In an air filter's automatic drain, a float with only about 0.1 N to spare must lift a rubber pad (Ø2.3, 1.35 mm long) off a pilot seat that 16 bar holds shut with 0.8 N, and this part carries the pad and multiplies the force. Taking the centre of the Ø0.8 seat as datum, two Ø1 pins at seat height, 1 mm to one side, stand in ears 5.1 mm apart; the seat's cone widens to Ø2.2 at a shoulder 1.8 mm below, and the float's flat top, between 6.6 and 11.3 mm radius, rests 2.5 mm below and rises 4.7 mm. There is 7 mm of free height above the seat and a bowl wall at 13.6 mm radius; it works in damp, oily air at 0 to 45 °C, and 20,000 are made a year.

The available force is an eighth of what the pilot needs, so leverage decides the shape. The pad sits 1 mm from the pivot and the foot touches the float about 11.5 mm from it: 0.1 × 11.5 gives about 1.2 N against 0.8 N.

The pivot holes lie level with the seat, so the pad starts straight upward and doesn't scrub. At full float travel it rises about 0.37 mm. That opens π × 0.6 × 0.37 = 0.7 mm² round the Ø0.6 pilot hole of 0.28 mm².

Two cheeks, 1 mm thick and 2.8 mm apart, straddle the seat's cone. Their heel is rounded R1.4, nearly about the pivot; a square corner would strike the shoulder as the lever swings up. The foot hangs to 2.2 mm below the seat, leaving the float 0.3 mm of free play, so that the pad can close fully.

The pad is squeezed into a Ø2 pocket. Moulded acetal runs on the pins without grease, and the mould forms the pivot holes.

The part in CadQuery (millimetres):

```python
"""Float lever. Origin on the pilot seat. The float's force is multiplied about 11.5 times at the pad."""

import cadquery as cq

PILOT_H = 36
FLOAT_H = 32
PIVOT_X, LEVER_L, LEVER_W, FORK_GAP = -1, 12, 4.8, 2.8
CAP_T = 1.5

FLOAT_TOP = CAP_T + FLOAT_H - PILOT_H

tip, rest, heel = PIVOT_X + LEVER_L, FLOAT_TOP + 0.3, PIVOT_X - 1.5

# Corners (x, z), or (x, z, corner radius)
outline = [
    (heel, -1.45, 1.4),
    (0.5, -1.45, 1),
    (1.5, 0.2),
    (2.4, 0.2),
    (3, 0.6),
    (tip - 2.4, 0.2),
    (tip - 1, rest, 0.5),
    (tip, rest, 0.5),
    (tip, 1.4, 1),
    (2, 2.4),
    (heel, 2.4, 1),
]
lever = (
    cq.Workplane("XZ")
    .polyline([p[:2] for p in outline])
    .close()
    .extrude(LEVER_W / 2, both=True)
)
for p in outline:
    if len(p) == 3:
        corner = cq.selectors.NearestToPointSelector((p[0], 0, p[1]))
        lever = lever.edges(corner).fillet(p[2])

# Fork gap
fork = cq.Workplane("XY", origin=(heel, 0, -2)).box(
    2 - heel, FORK_GAP, 2.2, centered=(False, True, False)
)

# Pocket for the rubber pad
seat = cq.Workplane("XY").circle(2 / 2).extrude(1.3)

# From both sides, level with the pilot seat, so that the pad lifts straight off it
pivot_holes = (
    cq.Workplane("XZ", origin=(PIVOT_X, -FORK_GAP / 2, 0))
    .circle(1.2 / 2)
    .extrude(LEVER_W)
    .mirror("XZ", union=True)
)

result = lever.cut(fork).cut(seat).cut(pivot_holes)
```
